In a robot's wrist, a long splined shaft brings motor torque to this pinion, which turns a large wheel. We need 400 a year.

Positions run forward from the rear face of its ball bearing:
- Ball bearing 20 × 32 × 7 mm at 0 to 7 mm, held on the pinion by a circlip behind it.
- Lip seal for a 25 mm shaft at 19 to 26 mm; it is pushed on from the rear. Oil lies ahead of it.
- Wheel with 62 teeth, module 2, at 77 to 91 mm, on 80 mm centres.
- Needle bearing 14 × 20 × 12 mm at 102 to 114 mm, running directly on the pinion.
- The driving hub ends at -26 mm and is splined for 30 mm behind that: 17 teeth, module 1. It must slide.
- Torque 11 N·m, peak 30 N·m, at 4480 rpm.
- Flanks cannot be finished after hardening.

Everything is cut on one bar: spline, bearing seats, seal land and 18 teeth of module 2, the number that 80 mm centres ask for. One piece keeps the teeth true to both bearings.

The teeth lie between the two bearings, so the peak tooth force of 30 / 0.018 = 1.7 kN bends no free end. They are 16 mm long and overlap the wheel by 1 mm on each side.

16MnCr5 is case-hardened because the needles and the seal lip run on the bare steel. The journals are ground afterwards. The teeth are left 0.1 mm thin, since distortion cannot be corrected later.

Diameters rise from the rear: 19 mm over the spline, 20 mm at the ball bearing, 25 mm under the seal. Bearing and seal therefore slide on from that end, and a 20° ramp leads in the seal's lip. The lip of a 25 mm seal wants a start at 22.5 mm or less, or it may fold over. A ramp 2 mm long would start at 23.5 mm, so this one is 3.5 mm long and starts at 22.45 mm. That still leaves the ball bearing a shoulder 1.2 mm high. A 14 mm neck frees the spline cutter. It is the thinnest part in torsion, at 16 × 30,000 / (π × 14³) = 56 MPa.

The model, in CadQuery:

```python
"""A4 pinion. z points forward along its axis, and the rear face of its ball bearing lies at z = -567."""

import math
import cadquery as cq

LEAD = 0.5  # lead-in chamfer
JOURNAL_LEAD = (1, 15)  # length, angle
LIP_RAMP = (3.5, 20)  # from 22.45 up to the seal's 25, so that its lip doesn't fold over


def polar(radius, angle):
    return radius * math.cos(math.radians(angle)), radius * math.sin(math.radians(angle))


def rise(length, angle):
    return round(length * math.tan(math.radians(angle)), 6)


CLIP_GROOVE, CLIP_SLOT = 19, 1.3  # DIN 471
MOTOR_FLANGE = 14
MODULE, PINION_TEETH = 2, 18  # all spur gears
BACKLASH, SPLINE_PLAY = 0.1, 0.08
WEB_REAR = -466
NEEDLE_BEARING_BORE = 14
NEEDLE_BEARING_L = 12
SPLINE_TEETH = 17
SPLINE_MODULE = 1
SPLINE_NECK = 14


def tip_d(count, module=MODULE):
    return module * (count + 2)


def flank(count, module, backlash):
    """(radius, half angle of the tooth) up one involute flank, from the root."""
    pitch, pressure = module * count / 2, math.radians(20)
    base, root, tip = pitch * math.cos(pressure), pitch - 1.25 * module, pitch + module
    involute = lambda r: math.sqrt(max(r * r / base**2 - 1, 0)) - math.acos(min(base / r, 1))
    half = (math.pi * module / 2 - backlash) / (2 * pitch) + involute(pitch)
    return [(r, math.degrees(half - involute(r))) for r in [root] + [base + (tip - base) * k / 4 for k in range(5)]]


def tooth_gaps(count, low, high, module=MODULE, backlash=BACKLASH):
    """A ring around the teeth that fills the gaps between them."""
    side = flank(count, module, backlash)
    (root, root_angle), (tip, _) = side[0], side[-1]
    step = 360 / count
    ring = cq.Workplane("XY", origin=(0, 0, low)).circle(tip_d(count, module) / 2 + 1).moveTo(*polar(root, -root_angle))
    for k in range(count):
        middle = step * k
        up = [polar(r, middle - a) for r, a in side]
        down = [polar(r, middle + a) for r, a in side[::-1]]
        ring = (
            ring.lineTo(*up[1])
            .spline(up[2:], includeCurrent=True)
            .threePointArc(polar(tip, middle), down[0])
            .spline(down[1:5], includeCurrent=True)
            .lineTo(*down[5])
            .threePointArc(polar(root, middle + step / 2), polar(root, middle + step - root_angle))
        )
    return ring.close().extrude(high - low)


WHEEL_WIDTH = 14
A4_WHEEL_X = -490
A6_MOTOR_FACE = -575
PINION_TAIL = -619
SHAFT_FLOAT = 4  # free at each end of the long driving shaft, whose splines slide: it takes up the scatter in length
SHAFT_END = A6_MOTOR_FACE - MOTOR_FLANGE - SHAFT_FLOAT
PINION_BEARING = (20, 32, 7)
PINION_SEAL = (25, 32, 7)
SHAFT_D = 19
PINION_SEAT, NEEDLE_X = A6_MOTOR_FACE + 8, WEB_REAR + 1  # a pinion runs in a ball bearing behind its teeth and a needle bearing before them

journal, shoulder = PINION_SEAT - 3.5, PINION_SEAT + PINION_BEARING[2]
teeth_low, teeth_high = A4_WHEEL_X - 1, A4_WHEEL_X + WHEEL_WIDTH + 1
front = NEEDLE_X + NEEDLE_BEARING_L
shaft_r, neck_r, needle_r = SHAFT_D / 2, SPLINE_NECK / 2, NEEDLE_BEARING_BORE / 2
bearing_r, seal_r, tip_r = PINION_BEARING[0] / 2, PINION_SEAL[0] / 2, tip_d(PINION_TEETH) / 2

# (radius, z) from the tail forward
outline = [
    (0, PINION_TAIL),
    (shaft_r - LEAD, PINION_TAIL),
    (shaft_r, PINION_TAIL + LEAD),
    (shaft_r, SHAFT_END),
    (neck_r, SHAFT_END),
    (neck_r, journal),
    (bearing_r - rise(*JOURNAL_LEAD), journal),
    (bearing_r, journal + JOURNAL_LEAD[0]),
    (bearing_r, PINION_SEAT - CLIP_SLOT),
    (CLIP_GROOVE / 2, PINION_SEAT - CLIP_SLOT),
    (CLIP_GROOVE / 2, PINION_SEAT),
    (bearing_r, PINION_SEAT),
    (bearing_r, shoulder),
    (seal_r - rise(*LIP_RAMP), shoulder),
    (seal_r, shoulder + LIP_RAMP[0]),
    (seal_r, teeth_low),
    (tip_r - LEAD, teeth_low),
    (tip_r, teeth_low + LEAD),
    (tip_r, teeth_high - LEAD),
    (tip_r - LEAD, teeth_high),
    (needle_r, teeth_high),
    (needle_r, front - LEAD),
    (needle_r - LEAD, front),
    (0, front),
]

result = (
    cq.Workplane("XZ")
    .polyline(outline)
    .close()
    .revolve(360, (0, 0, 0), (0, 1, 0))
    .cut(tooth_gaps(SPLINE_TEETH, PINION_TAIL, SHAFT_END, SPLINE_MODULE, SPLINE_PLAY))
    .cut(tooth_gaps(PINION_TEETH, teeth_low, teeth_high))
)
```
